On top of a cleaning robot's floating bumper sits a lip that covers the gap to the body, and infrared receivers must see the charging dock through its front. Coordinates run from the robot's centre on the floor, x forward. The bumper is a half ring from x = 0 forward, its top edge at z = 72 between radii 150.1 and 152, with a cut-out down to z = 56 across y = ±62.3. It moves 4 mm back and 2.5 mm sideways. Behind it the deck lies at z = 76.5 out to radius 142.6, and a panel on the deck, up to z = 79, ends at radius 135.5 in front; toward the rear its corners are cut along the lines from (5, ±131) to (−16, ±160). The scanner's beam passes at z = 83.2. It takes knocks from a 2.7 kg robot at 0.35 m/s, and 60,000 are needed a year.

The window and the lip can be one piece if the material passes infrared and survives knocks, so I mould both in dark, infrared-clear polycarbonate. Separate parts would add a joint in the most visible place.

A skirt reaches 4 mm down inside the bumper's wall with about 0.1 mm of clearance, which locates the crown for gluing. The visor hangs in front, 124 mm wide and 16 mm high, and fills the cut-out with 0.3 mm at each side.

The top is 2 mm thick and reaches z = 81.5. That is above the body's panel, so a low furniture edge meets the crown first, yet 1.7 mm below the scanner's beam. The inner lip turns down to 0.3 mm above the deck and hides the gap. It stands at radius 140, 4.5 mm from the panel, so 0.5 mm is left after full travel. The slanted ends keep about 6 mm from the panel's cut corners for the same reason.

The model, in FreeCAD:

```python
"""Bumper crown. The glossy lip along the bumper's top; it is infrared-clear, and its visor is the dock receivers' window."""

import math

import FreeCAD as App
import Part
from FreeCAD import Vector

WALL = 2
DRAFT = 0.6
PLAY = 0.3
HEIGHT = 98
DECK = 76.5
BUMPER_R, BUMPER_Z = 152, (16, 72)
BUMPER_INNER_R = (149.5, 150.1)  # at its foot and at its top
CROWN_TOP, CROWN_R = 81.5, 140
VISOR_Y, VISOR_Z = 62, 56  # infrared window


def outline(*points):
    return Part.Face(Part.makePolygon([*points, points[0]]))


def turned(*profile):
    """Revolves corners (r, z) about the z axis; the seam lies on the robot's left."""
    face = outline(*[Vector(0, r, z) for r, z in profile])
    return face.revolve(Vector(0, 0, 0), Vector(0, 0, 1), 360)


def bumper_end():
    """The slanted ends of the crown."""
    corners = [(0.6, -160), (200, -160), (200, 160), (0.6, 160), (0.6, 148), (8, 137), (8, -137), (0.6, -148)]
    return outline(*[Vector(x, y, 0) for x, y in corners])


seam, inner = BUMPER_Z[1], BUMPER_INNER_R[1]
crown = turned((inner - 0.05, seam), (BUMPER_R, seam), (149, CROWN_TOP - 2), (147.6, CROWN_TOP - 0.5), (145.5, CROWN_TOP), (CROWN_R + 1, CROWN_TOP), (CROWN_R + 0.1, CROWN_TOP - 0.8),
               (CROWN_R, DECK + PLAY), (CROWN_R + 1.8, DECK + PLAY), (CROWN_R + 1.9, CROWN_TOP - WALL), (146, CROWN_TOP - WALL), (147.4, CROWN_TOP - 3), (inner - 1.5, seam + 2),
               (inner - 1.4, seam - 4), (inner - 0.15, seam - 4))
crown = crown.common(bumper_end().extrude(Vector(0, 0, HEIGHT)))

visor = turned((inner - 0.15, VISOR_Z), (BUMPER_R + 0.17, VISOR_Z), (BUMPER_R, seam), (inner - 0.4, seam))
# The visor's sides narrow by the draft on their way down
foot_y = VISOR_Y - (seam - VISOR_Z) * math.tan(math.radians(DRAFT))
window = outline(Vector(100, -foot_y, VISOR_Z), Vector(100, foot_y, VISOR_Z), Vector(100, VISOR_Y, seam), Vector(100, -VISOR_Y, seam))
visor = visor.common(window.extrude(Vector(100, 0, 0)))

result = crown.fuse(visor).removeSplitter()
Part.show(result)
```
